Top half of a car-charging plug's handle. Depths run back from the front rim, heights from the nose's axis.
- Seam with the lower half: height 0 to depth 60, then -2.5 at 87, -11.5 at 122, -25 at 160, -38 at 188. Width there: 72.5 mm at the head, 44 at 100, 39 at 150, 46 at 186.
- Foam cord, 1.5 mm, in the lower half's groove, 1.1 wide and 1.7 deep, centred 1.5 mm inside the skin.
- Five 2.9 mm thread-forming screws from below, each with a nylon sealing washer under its head, at x/depth ±30/47, 0/121.5, ±15/168.5.
- Nose: hub 65 mm with a flat 27 above the axis; behind it a 49 mm neck, depth 38 to 41.2, with a 2 mm O-ring.
- Cable clamp, 32.5 x 8 mm, centred at 160; a 300 N tug drives it rearward.
- Rubber flange, 3 mm, inside the lower half's 4 mm end wall, which leans 28° at depth 187.5.
- 1 m drops, 5,000 N wheel, IP44. 30,000 a year.

The shell has to take knocks and close three seals at once. I mould it in PC-ABS, which is tough, with 3 mm walls and five hoops 4 mm high against the wheel. That load remains to be tested.

Every boss stands along the mould's pull, so no slides are needed. The five screw bosses are 5.8 mm thick and stand 2 mm proud of the seam. They enter recesses in the lower half and so line the two up. Their holes are blind, which keeps live parts, and rain from above, away from the screws. Water from below could still climb past the screws into the handle; the washers under their heads stop it there.

A tongue 0.7 mm wide and high runs along the seam and leaves the foam 1 mm of its 1.5 mm. At the front, a rib drops into the nose's neck and squeezes the O-ring by a fifth; its edge opens slightly towards the seam so it does not nip the ring.

Two abutments, tied to the rear bosses, stand 0.15 mm behind the clamp and take the cable's tug. Two stops keep the rubber flange against the end wall.

The model, in build123d:

```python
"""Upper shell."""

import functools
import math
from build123d import *

DRAFT = 1
FINE_DRAFT = 0.5
PLAY = 0.15
SHROUD_CORNER = 9
HEAD_AT = 36.5
HUB_D, HUB_FLAT = 65, 27  # keys the nose in the shells
NECK_AT, NECK_W, NECK_D, NOSE_CORD, SQUEEZE = 38, 3.2, 49, 2, 0.2
RIB_R = NECK_D / 2 + NOSE_CORD * (1 - SQUEEZE)  # the edge of the shells' rib, on the nose's O-ring
RIB_LEAD, RIB_LEAD_L = 0.2, 3.5  # the edge opens toward the seam, so that closing the shells does not nip the ring
EDGE = 0.3
WIDTH = [(HEAD_AT, 72.5), (53, 72.5), (66, 69.5), (78, 57), (90, 45.5), (100, 44), (116, 43), (150, 39), (170, 42), (186, 46), (206, 47)]
BELLY = [(HEAD_AT, 36), (54, 36), (66, 34), (77, 28), (87, 24), (101, 28.5), (114, 33), (132, 36.5), (157, 43), (162, 45.5), (172, 55.5), (184, 61), (206, 70)]
SEAM = [(HEAD_AT, 0), (60, 0), (87, 2.5), (122, 11.5), (160, 25), (188, 38), (206, 48)]
BACK = [(HEAD_AT, -32), (48, -32), (87, -23), (122, -13), (160, -1), (188, 11.5), (206, 20.5)]
BELLY_FULL = [(HEAD_AT, 2), (70, 2), (100, 2.4), (140, 2.5), (165, 3), (206, 3)]  # 2 is an ellipse, more is squarer
BACK_FULL = [(HEAD_AT, 2.4), (100, 2.4), (155, 4), (165, 4), (206, 3)]
UPPER, LOWER = 1, -1
WALL, SEAM_DRAFT, SECTIONS, OVERLAP = 3, 1.5, 35, 0.5
TONGUE_W = 0.7
TONGUE_H = 0.7
SEAL_H = 1
SEAL_BEND = 1
HOOPS_AT, HOOP_T, HOOP_H = (56, 65, 74, 100, 138), 1.6, 4  # ribs round both shells, against crushing
TAIL_AT = 187.5
TAIL_ANGLE = 28
TAIL_ROUND = 4.5
END_WALL = 4  # the lower shell carries all of it, and the upper butts on it
STOP_X, STOP_Y, STOP_L = 6, 16, 3  # two stops in the upper shell keep the grommet's flange against the end wall
WELLS = [(-30, 47, 6.5), (30, 47, 6.5), (0, 121.5, 7.8), (-15, 168.5, 6.3), (15, 168.5, 6.3)]
PILOT_D = 2.4
BOSS_D = 5.8
BOSS_PROUD = 2
RIB_T = 1.6
REACH = 40
PILOT_DEPTHS = (16, 16, 22, 20, 20)  # cored down to the wall
CLAMP_AT, CLAMP_PITCH, CLAMP_PROUD, CLAMP_ROOM = 160, 26.5, 1.4, 15.5
CLAMP_L = 32.5
CLAMP_W = 8
CLAMP_CORNER = 2.5
BRACE_T = 2.4
GROMMET_T = 3


def along(curve, at):
    """The size at a depth, on a smooth curve that never overshoots its points."""
    rates = [(b[1] - a[1]) / (b[0] - a[0]) for a, b in zip(curve, curve[1:])]
    slopes = [rates[0], *(2 * p * q / (p + q) if p * q > 0 else 0 for p, q in zip(rates, rates[1:])), rates[-1]]
    k = sum(point[0] <= at for point in curve[1:-1])
    (start, a), (end, b) = curve[k:k + 2]
    t = (at - start) / (end - start)
    return a + (b - a) * t * t * (3 - 2 * t) + (end - start) * t * (1 - t) * ((1 - t) * slopes[k] - t * slopes[k + 1])


def slope(curve, at):
    return (along(curve, at + 2) - along(curve, at - 2)) / 4


def seam_y(at):
    return -along(SEAM, at)


def half_width(at, inset):
    return along(WIDTH, at) / 2 - inset * math.hypot(1, slope(WIDTH, at) / 2)


def stations(first, last):
    return [first + (last - first) * k / SECTIONS for k in range(SECTIONS + 1)]


def depth(at):
    return Plane.XY.offset(-at)


def screw_plane(x, at, drop):
    """Square to a shell screw, so far below the seam, looking to the belly."""
    return Plane((x, seam_y(at) - drop, -at), x_dir=(1, 0, 0), z_dir=(0, -1, 0))


TAIL = Plane((0, seam_y(TAIL_AT), -TAIL_AT), x_dir=(1, 0, 0), z_dir=Vector(0, 0, 1).rotate(Axis.X, -TAIL_ANGLE))
FLANGE_PLANE = TAIL.offset(END_WALL + GROMMET_T / 2)
CLAMP_SEAT = screw_plane(0, CLAMP_AT, -CLAMP_PROUD).reverse()
CLAMP_SCREWS = (-CLAMP_PITCH / 2, CLAMP_PITCH / 2)


def arch(at, side, inset=0, past=0):
    """Half the handle's outline at a depth. Its feet stand so far past the seam."""
    crest, full = (BACK, BACK_FULL) if side == UPPER else (BELLY, BELLY_FULL)
    half, foot, power = half_width(at, inset), seam_y(at) - side * past, along(full, at)
    high = -along(crest, at) - side * inset * math.hypot(1, slope(crest, at)) - foot
    lean = math.tan(math.radians(SEAM_DRAFT)) * abs(high)
    points = []
    for k in range(13):
        c, s = math.cos(k * math.pi / 12), abs(math.sin(k * math.pi / 12))
        r = (abs(c) ** power + s ** power) ** (-1 / power)
        points.append(Vector((half - lean * r * s * (1 - r * s)) * r * c, foot + high * r * s, -at))
    ways = [Vector(-lean, way * high).normalized() * (points[1] - points[0]).length for way in (1, -1)]
    return Edge.make_spline(points, ways, parameters=list(range(13)), scale=False)


@functools.cache
def half_body(side, inset=0, past=0):
    """One solid half of the handle, or of the room inside it."""
    arches = [arch(at, side, inset, past) for at in stations(HEAD_AT - past, WIDTH[-1][0])]
    return Solid.make_loft([Wire([a, Edge.make_line(a @ 1, a @ 0)]) for a in arches])


@functools.cache
def seam_strip(width, top, floor, inset):
    """Tongue, groove or seal, between two depths under the seam: from the nose's O-ring out along the rib,
    down each side, and at the grommet's flange in to so far from the skin."""
    run = stations(NECK_AT + NECK_W / 2 + SEAL_BEND, -FLANGE_PLANE.from_local_coords((0, -SEAL_H)).Z - SEAL_BEND)
    with BuildPart() as p:
        with BuildSketch(Plane(Vector(), x_dir=(1, 0, 0), z_dir=(0, 1, 0))):
            with BuildLine():
                heads, tails = [], []
                for out in (width / 2, -width / 2):
                    flank = Spline([(half_width(at, WALL / 2 - out), at) for at in run], tangents=[(0, 1), (0, 1)])
                    heads.append(JernArc(flank @ 0, (0, -1), SEAL_BEND + out, -90) @ 1)
                    tails.append(JernArc(flank @ 1, (0, 1), SEAL_BEND + out, 90) @ 1)
                for (a, b), x in ((heads, RIB_R - PLAY), (tails, half_width(run[-1], inset))):
                    Polyline(a, (x, a.Y), (x, b.Y), b)
            make_face()
        extrude(amount=2 * REACH, both=True)
        with BuildSketch(Plane.YZ):
            with BuildLine():
                a, b = (Spline([(seam_y(at) - deep * math.hypot(1, slope(SEAM, at)), -at) for at in stations(HEAD_AT, TAIL_AT)]) for deep in (top, floor))
                Line(a @ 0, b @ 0)
                Line(a @ 1, b @ 1)
            make_face()
        extrude(amount=REACH, mode=Mode.INTERSECT)
        mirror(about=Plane.YZ)
    return p.part


def flatted(d, flat, corner=SHROUD_CORNER):
    with BuildSketch() as outline:
        Circle(d / 2)
        split(bisect_by=Plane.XZ.offset(-flat))
        fillet(outline.vertices().group_by(Axis.Y)[-1], corner)
    return outline.sketch


def drafted(plane, d, length, draft=DRAFT):
    """A round boss or core pin of diameter d on the plane, narrowing along its length."""
    plane = plane if length > 0 else plane.reverse()
    return Solid.make_cone(d / 2, d / 2 - abs(length) * math.tan(math.radians(draft)), abs(length), plane)


def web(plane, length, width, height, draft=DRAFT):
    """A drafted rib that grows from the plane to a shell's wall."""
    return Solid.extrude_taper(Face.make_rect(length, width, plane), plane.z_dir * height, -draft)


def hoop(at, side):
    """A rib round the inside of a shell."""
    edge, foot = arch(at, side, WALL + HOOP_H, WALL), screw_plane(0, at, side)
    with BuildPart() as p:
        add(web(foot if side == LOWER else foot.reverse(), 2 * REACH, HOOP_T, REACH, FINE_DRAFT))
        extrude(Face(Wire([edge, Edge.make_line(edge @ 1, edge @ 0)])), HOOP_T, both=True, mode=Mode.SUBTRACT)
    return p.part


def round_tail(half):
    with BuildPart() as p:
        add(half)
        split(bisect_by=TAIL.offset(-OVERLAP))
        fillet(p.faces().filter_by(TAIL)[0].edges().sort_by(SortBy.LENGTH)[-1], TAIL_ROUND)
        split(bisect_by=TAIL)
    return p.part


def shell(side, inside):
    """A half shell with its hoops and its seat for the nose; inside holds its bosses and ribs."""
    def leaning(at, way):
        return depth(at).rotated((way * side * FINE_DRAFT, 0, 0))

    with BuildPart() as room:
        add(half_body(side, WALL, OVERLAP))
        split(bisect_by=TAIL.offset(END_WALL))
        split(bisect_by=leaning(NECK_AT + NECK_W - PLAY, -1), keep=Keep.BOTTOM)
        add([inside, *(hoop(at, side) for at in HOOPS_AT)], mode=Mode.SUBTRACT)
    with BuildPart() as p:
        add(round_tail(half_body(side)))
        split(bisect_by=leaning(HEAD_AT, -1), keep=Keep.BOTTOM)
        if side == UPPER:
            split(bisect_by=TAIL.offset(END_WALL + PLAY))
        else:  # the end wall's upper half
            add(round_tail(half_body(UPPER, PLAY, OVERLAP)).split(TAIL.offset(END_WALL), Keep.BOTTOM))
        add(room.part, mode=Mode.SUBTRACT)
        if side == UPPER:
            add(seam_strip(TONGUE_W, -OVERLAP, TONGUE_H, WALL - PLAY))
        # seat for the nose's hub, and the rib's edge, which squeezes the O-ring
        with BuildSketch(leaning(NECK_AT + PLAY, 1)):
            add(flatted(HUB_D + 2 * PLAY, HUB_FLAT + PLAY))
        extrude(amount=WALL, mode=Mode.SUBTRACT)
        with BuildSketch(depth(HEAD_AT)):
            Circle(RIB_R)
            lead = [(RIB_R - EDGE, side * RIB_LEAD_L), (RIB_R + 2 * RIB_LEAD + EDGE, -side * RIB_LEAD_L)]
            Polygon(*[*lead, *((-x, y) for x, y in lead[::-1])][::-side], align=None)
        extrude(amount=HEAD_AT - NECK_AT - NECK_W - OVERLAP, mode=Mode.SUBTRACT)
    return p.part


tops = [screw_plane(x, at, BOSS_PROUD) for x, at, _ in WELLS]
with BuildPart() as bosses:
    # two abutments on the rear bosses take the cable's pull off the clamp's screws; their feet slope, to lead past its ears
    face_at, boss_at = CLAMP_AT + CLAMP_W / 2 + PLAY, WELLS[-1][1]
    for x in CLAMP_SCREWS:
        add(web(screw_plane(x, (face_at + boss_at) / 2, -1).reverse(), BRACE_T, boss_at - face_at, REACH, FINE_DRAFT))
    split(bisect_by=Plane((0, CLAMP_SEAT.origin.Y, -face_at), z_dir=(0, 1, -2)))
    for top in tops:
        add(drafted(top, BOSS_D, -REACH, -DRAFT))
        if top.origin.X:  # tied to the wall beside it
            add(Pos(math.copysign(BOSS_D / 2, top.origin.X)) * web(top.reverse(), BOSS_D, 2 * RIB_T, REACH))
    for x in (-STOP_X, STOP_X):
        add(web(Plane(TAIL.from_local_coords((x, STOP_Y, END_WALL + GROMMET_T)), x_dir=(1, 0, 0), z_dir=(0, 1, 0)), RIB_T, 2 * STOP_L, REACH))
    split(bisect_by=TAIL.offset(END_WALL + GROMMET_T + PLAY))
with BuildPart() as p:
    add(shell(UPPER, bosses.part))
    # the wall is eased for the clamp's ears and screw heads, as they stand on the thickest cable
    with BuildSketch(CLAMP_SEAT):
        RectangleRounded(CLAMP_L + 2 * EDGE + 2 * PLAY, CLAMP_W, CLAMP_CORNER)
    extrude(amount=CLAMP_ROOM, taper=FINE_DRAFT, mode=Mode.SUBTRACT)
    # spigots that set the shells to each other, and pilot holes
    add([drafted(top, BOSS_D, -2 * BOSS_PROUD, -DRAFT) for top in tops])
    add([drafted(top, PILOT_D, -deep, FINE_DRAFT) for top, deep in zip(tops, PILOT_DEPTHS)], mode=Mode.SUBTRACT)

result = p.part
```
